Under one leg of a measuring machine's bridge, a link must let the aluminium beam grow sideways by 0.13 mm relative to its granite base, yet hold the leg firmly up and along the direction of travel. It joins two upright ribs whose faces lie in one plane, each 100 mm wide, the upper one 24 mm above the lower; each has three M5 threads at 36 mm pitch, 9 mm from the edge that faces the gap. The screws of each rib pass through a steel clamp bar, 100 × 18 × 5 mm, which presses the link against the rib right up to that edge. The leg presses down with up to 600 N, the place is covered and dry, there must be no play or wear, and we build 150 machines a year.

No play and no wear rule out a sliding joint. A flat leaf bends easily one way and is stiff in its own plane, which is what the leg needs.

It is 100 × 60 × 1.5 mm, laser-cut from hardened spring-steel strip and blackened. Each end overlaps its rib by 18 mm, so 24 mm stay free to bend.

If the leaf takes all 0.13 mm with both ends held parallel, the stress is 3 × 206,000 × 1.5 × 0.13 / 24² = 209 MPa, low for spring steel. The side force is then about 650 N. Twice the thickness would push eight times as hard, so 1.5 mm is enough: the leg's 600 N puts only 600 / 150 = 4 MPa on it.

Six 5.5 mm holes in two rows, 42 mm apart, match the ribs. The corners are rounded to 2 mm.

The part in build123d (millimetres):

```python
"""Flexure."""

from build123d import *

LEAF_L, LEAF_T, LEAF_LOW, LEAF_HIGH, LEAF_GRIP, LEAF_PITCH = 100, 1.5, 692, 752, 18, 36
THREADS = {3: (0.5, 3.4, 6.5), 4: (0.7, 4.5, 8), 5: (0.8, 5.5, 10), 6: (1, 6.6, 11), 8: (1.25, 9, 15), 10: (1.5, 11, 18), 16: (2, 17.5, 26), 20: (2.5, 22, 33)}
FACES = {"+z": (0, 0, 0), "-z": (180, 0, 0), "+x": (0, 90, 0), "-x": (0, -90, 0), "+y": (-90, 0, 0), "-y": (90, 0, 0)}
DOWN = (Align.CENTER, Align.CENTER, Align.MAX)
CUT = Mode.SUBTRACT


def both(size, middle=0):
    return (middle - size, middle + size)


def row(pitch, count, middle=0):
    return [middle + pitch * (k - (count - 1) / 2) for k in range(count)]


def grid(first, second):
    return [(a, b) for a in first for b in second]


def on(face, level, spots):
    """Seats on a flat face, each with its z pointing out of the material; spots give the other two coordinates in the order x, y, z."""
    k = "xyz".index(face[1])
    return [Location((*spot[:k], level, *spot[k:]), FACES[face]) for spot in spots]


def drill(seats, d, depth):
    with Locations(*seats):
        Cylinder(d / 2, depth, align=DOWN, mode=CUT)


def clear(seats, thread, depth, sink=0):
    drill(seats, THREADS[thread][1], depth)
    if sink:
        drill(seats, THREADS[thread][2], sink)


LEAF_ROWS = (LEAF_LOW + LEAF_GRIP / 2, LEAF_HIGH - LEAF_GRIP / 2)

with BuildPart() as leaf:
    with BuildSketch():
        RectangleRounded(LEAF_L, LEAF_HIGH - LEAF_LOW, 2)
    extrude(amount=LEAF_T)
    clear(on("+z", LEAF_T, grid(row(LEAF_PITCH, 3), both((LEAF_ROWS[1] - LEAF_ROWS[0]) / 2))), 5, LEAF_T)

result = leaf.part
```
